- Carries the turn of a key at a cabinet's front to a lock bar at its back, and lifts that bar by 15 mm in a quarter turn.
- Distances are from the cabinet's face, along the lock's axis.
- Lock socket: 6.55 mm bore from 35 to 48 mm, with a 2.5 mm cross pin at 42 mm. The pin stands upright when the drawers are free.
- Bearing: a 6.8 mm hole in a sheet bracket, from 461.8 to 463 mm.
- Bar head: 3 mm thick, from 494.1 to 497.1 mm, with a level slot 6.8 mm high that reaches left of the axis.
- Back panel: at 508.8 mm. The rod goes in from behind through a level slot 7.8 mm high and 22.8 mm long.
- The bar and friction resist with 23 N. When locked, the bar's weight must not turn the rod.
- Indoors, unpainted; 2,000 a year.

A plain rod with its end cranked does the job in one piece; a welded lever would add a part and a joint. I take 6.35 mm rod in S355, which slips into the socket, and zinc plate it.

The crank is offset by 15 mm. It lies level when the drawers are free and points straight up when they are locked. The bar's weight then passes through the axis and has no lever. The torque at the start is 23 × 15 = 345 N mm.

Two right-angle bends at a 12 mm centreline radius would use up 24 mm of a 15 mm leg. I use 45° bends instead, which leave 11 mm straight between them. The first bend starts 4 mm behind the bracket, so the rod is held close to its load. The end pin is straight right through the bar's head, and the rod stops 3.8 mm short of the back panel.

The cross hole is drilled square to the crank's plane, 7 mm from the front end.

The part in FreeCAD (millimetres):

```python
"""Lock rod. Y runs back along the lock's axis from the rod's front end, 35 mm behind the cabinet's face."""

from math import cos, radians, sin, tan

import FreeCAD as App
import Part
from FreeCAD import Vector

LOCK_L = 32
ROD_D = 6.35
ROD_BEND_R = 12
CRANK = 15
CRANK_ANGLE = 45
CRANK_PIN_L = 18
ROD_START, ROD_END, CROSS_PIN_D, CROSS_PIN_AT = LOCK_L + 3, 505, 2.5, 7


def rod_path():
    """The rod's centre line; the crank lies level when the drawers are free."""
    length = ROD_END - ROD_START
    knee = length - CRANK_PIN_L
    angle = radians(CRANK_ANGLE)
    first = knee - CRANK / tan(angle)
    setback = ROD_BEND_R * tan(angle / 2)  # from each corner to the ends of its bend
    dx, dy = setback * sin(angle), setback * cos(angle)

    start = Vector(0, 0, 0)
    bend1_start = Vector(0, first - setback, 0)
    bend1_end = Vector(-dx, first + dy, 0)
    bend2_start = Vector(-CRANK + dx, knee - dy, 0)
    bend2_end = Vector(-CRANK, knee + setback, 0)
    end = Vector(-CRANK, length, 0)

    # from the centre of each bend to the middle of its arc
    to_middle = Vector(cos(angle / 2), sin(angle / 2), 0) * ROD_BEND_R
    bend1_middle = bend1_start - Vector(ROD_BEND_R, 0, 0) + to_middle
    bend2_middle = bend2_end + Vector(ROD_BEND_R, 0, 0) - to_middle

    curves = [
        Part.LineSegment(start, bend1_start),
        Part.Arc(bend1_start, bend1_middle, bend1_end),
        Part.LineSegment(bend1_end, bend2_start),
        Part.Arc(bend2_start, bend2_middle, bend2_end),
        Part.LineSegment(bend2_end, end),
    ]
    return Part.Wire([curve.toShape() for curve in curves])


cross_pin_hole = Part.makeCylinder(
    CROSS_PIN_D / 2, 2 * ROD_D, Vector(0, CROSS_PIN_AT, -ROD_D)
)

profile = Part.Wire([Part.makeCircle(ROD_D / 2, Vector(0, 0, 0), Vector(0, 1, 0))])
rod = rod_path().makePipeShell([profile], True, False).cut(cross_pin_hole)

result = rod
Part.show(result)
```
